Inside a camera dolly's wheel, a magnet ring turns round a fixed stator and must drive a sun gear; 360 such rotors a year need a carrier between the two. Measured along the axle from the wheel's middle, the magnet ring is 70 mm outside and lies from −20 to −6 mm, and the stator's windings reach −3.5 mm. Two bearings of 12 × 21 × 5 mm sit side by side on the axle from −1 to 9 mm. The sun gear has a 21.04 mm spigot from 9.1 to 12.7 mm, and planet gears turn from 13 mm on. An encoder ring, 29 mm outside and 1 mm thick, must face the stator with its back at −2 mm, well centred. The torque peaks at 1.9 N m, the speed at 2,920 rpm.

At 2,920 rpm the magnets, bearings, gear and encoder ring have to run on one axis, so I turn them a single cup from 6061. Its skirt is 74.1 mm outside with a 2 mm wall, and is bored 70.1 mm for bonding the magnet ring, which stops against a ledge at −6 mm.

The cup's floor is 2.5 mm thick and clears the windings by 0.8 mm. A recess 0.7 mm deep centres the encoder ring, which would otherwise float in its glue and read a wobble.

The hub is 28 mm across, with one straight bore of 20.99 mm. Both bearings go in from the gear side against a 1 mm lip, and the sun gear's spigot follows into the same bore with 0.05 mm of press fit. So gear and bearings can't be out of line with each other. The hub ends at 12.7 mm, 0.3 mm short of the planets.

CAD program (FreeCAD, mm):

```python
"""Rotor cup."""

import FreeCAD as App
import Part
from FreeCAD import Vector

LEAD = 0.4  # lead-in chamfer of seats and shaft ends
SLIP = 0.05
BOND = 0.1
SEAT_N7 = 0.01
BEARINGS = {  # bore, outside, width, outside of the inner ring
    686: (6, 13, 5, 8.2), 688: (8, 16, 5, 10.6), 6800: (10, 19, 5, 12.9), 6801: (12, 21, 5, 14.9), 6805: (25, 37, 7, 28.8),
    71805: (25, 37, 7, 28.8)}
SPIGOT_LEAD = 0.3
GEAR_Y = (13, 21)
STATOR_Y = (-19, -7)
MAGNET_D = 70
WHEEL_ENCODER_D = 29
WHEEL_RING_Y = (-3, -2)
WHEEL_RING_SEAT = 0.7  # depth of the recess that centres its ring in the rotor's cup
ROTOR_BEARINGS = (-1, 4)


def seat_d(bearing):
    return BEARINGS[bearing][1] - SEAT_N7


def half_section(*points):
    """(radius, z) corners of a piece that is turned about z."""
    corners = [Vector(r, 0, z) for r, z in points]
    return Part.Face(Part.makePolygon(corners + corners[:1]))


def make_rotor_cup():
    ring, seat, z0, top = (MAGNET_D + BOND) / 2, seat_d(6801) / 2, ROTOR_BEARINGS[0], GEAR_Y[0] - 0.3
    mouth, ledge, back = STATOR_Y[0] - 1, STATOR_Y[1] + 1, WHEEL_RING_Y[1]
    pilot, floor = (WHEEL_ENCODER_D + SLIP) / 2, back - WHEEL_RING_SEAT
    profile = half_section((ring + LEAD, mouth), (ring + 2, mouth), (ring + 2, floor + 2.5), (seat + 3.5, floor + 2.5), (seat + 3.5, top), (seat + LEAD, top),
                           (seat, top - LEAD), (seat, z0), (seat - 1.5, z0), (seat - 1.5, back), (pilot, back), (pilot, floor + SPIGOT_LEAD), (pilot + SPIGOT_LEAD, floor),
                           (ring - 1.5, floor), (ring - 1.5, ledge), (ring, ledge), (ring, mouth + LEAD))
    return profile.revolve(Vector(0, 0, 0), Vector(0, 0, 1), 360)


result = make_rotor_cup()
Part.show(result)
```
